- In a radio with five piano keys, this part holds the mains switch open until a band key is down. The first key, "off", must never move it.
- Datum: x from the middle key, y back from the set's front, z up from the table, in mm.
- Key levers, 1.5 thick, at x −37 (off), −18.5, 0, 18.5 and 37. At y 36.5 their lower edges fall from z 29 to 24.
- Switch plunger: 2 mm across, at y 29.7, z 25. It points right; its tip is at x −59.2 when free and x −60 when pressed.
- Frame: cheeks at x ±54 to ±55, with openings at y 36.5, z 25: left 1.8 × 12.3, right 1.8 × 3.9.
- A spring, bore 5 and 12 long, seats on the right cheek's inner face and pushes left with about 3 N.
- Another bar ends at x −56.8, y 28.75 to 30.25.
- Greased; 50,000 a year.

The bar has to turn a downward key stroke into a small sideways one, so it is a flat strip with a ramp for each band key. It is stamped from 1.5 mm DC01 steel, bent once, tumbled and zinc plated.

Each band notch has a 69° flank that moves the bar 1 mm right while the lever falls 2.6 mm. Below the ramp the flank is upright, so the lever then holds the bar without effort. The steep ramp needs only about 3 / tan 69° = 1.2 N from the lever before friction. The off key's notch is plain, 3.3 mm wide, and never touches its lever.

At the left a tab bends forward to the plunger. Its face rests at x −60 and presses the switch 0.8 mm; the 1 mm stroke leaves 0.2 mm clear. The tab passes the other bar's end with 1.7 mm at rest and 0.7 mm when moved.

At the right a 3.6 mm tang carries the spring and slides in the cheek. The notches leave a 3.5 mm web.

The part in CadQuery (millimetres):

```python
"""Switch bar. x and z are the set's; y runs from the middle of the strip's thickness, which stands 36.5 behind the set's front."""

import math
import cadquery as cq

KEY_PITCH = 18.5
KEY_X = [KEY_PITCH * k for k in range(-2, 3)]
LEVER_T = 1.5
LEVER_LOW = 29
CHEEK_X = 55
PLAY = 0.3
LATCH_Y, LATCH_Z, LATCH_H, LATCH_END, LATCH_SHOULDER = 29.5, 25, 12, -56.8, 42
LATCH_CATCH = 0.85
LATCH_SPARE = 0.35
LATCH_LIFT = LATCH_CATCH + LATCH_SPARE
RAMP_ANGLE, RAMP_TOP, NOTCH_FLOOR = 69, LEVER_LOW - 0.1, 22.5  # ramps, slots and pivots are greased, and would still slide dry
SWITCH_BAR_Y, SWITCH_BAR_END, SWITCH_LIFT = 36.5, -60, 1


def ramp(lift):
    """The flank of a notch by which a lever's lower edge shoves a bar aside, from its nose up."""
    return [(LEVER_T / 2 - lift, RAMP_TOP - lift * math.tan(math.radians(RAMP_ANGLE))), (LEVER_T / 2, RAMP_TOP)]


def key_bar(off_flank, band_flank):
    """A sliding bar with a tang for its spring and a notch for each key, whose right flank is given from the floor up."""
    left, top = -LEVER_T / 2 - LATCH_LIFT - PLAY, LATCH_Z + LATCH_H / 2
    tang = (
        cq.Workplane("XZ")
        .center(LATCH_END, LATCH_Z)
        .rect(CHEEK_X + 3 - LATCH_END, 3.6, centered=(False, True))
        .extrude(LEVER_T / 2, both=True)
        .edges("|Y and >X")
        .fillet(0.8)
    )
    bar = (
        cq.Workplane("XZ")
        .center(LATCH_END, LATCH_Z)
        .rect(LATCH_SHOULDER - LATCH_END, LATCH_H, centered=(False, True))
        .extrude(LEVER_T / 2, both=True)
        .union(tang)
    )
    for x in KEY_X:
        flank = off_flank if x == KEY_X[0] else band_flank
        notch = (
            cq.Workplane("XZ", origin=(x, 0, 0))
            .polyline([(left, top), (left, NOTCH_FLOOR), (flank[0][0], NOTCH_FLOOR), *flank, (flank[-1][0], top)])
            .close()
            .extrude(LEVER_T, both=True)
        )
        bar = bar.cut(notch)
    return bar


# a tab reaches forward to the plunger
tab_tip = LATCH_Y - 2 - SWITCH_BAR_Y
tab = (
    cq.Workplane("XY", origin=(0, 0, LATCH_Z))
    .polyline([
        (-CHEEK_X, LEVER_T / 2),
        (SWITCH_BAR_END, LEVER_T / 2),
        (SWITCH_BAR_END, tab_tip),
        (SWITCH_BAR_END + LEVER_T, tab_tip),
        (SWITCH_BAR_END + LEVER_T, -LEVER_T / 2),
        (-CHEEK_X, -LEVER_T / 2),
    ])
    .close()
    .extrude(LATCH_H / 2, both=True)
    .edges("|Z")
    .edges(cq.selectors.NearestToPointSelector((SWITCH_BAR_END + LEVER_T, -LEVER_T / 2, LATCH_Z)))
    .fillet(LEVER_T)
    .edges("|Z")
    .edges(cq.selectors.NearestToPointSelector((SWITCH_BAR_END, LEVER_T / 2, LATCH_Z)))
    .fillet(2 * LEVER_T)
)

result = key_bar([(LEVER_T / 2 + PLAY, RAMP_TOP)], ramp(SWITCH_LIFT)).union(tab)
```
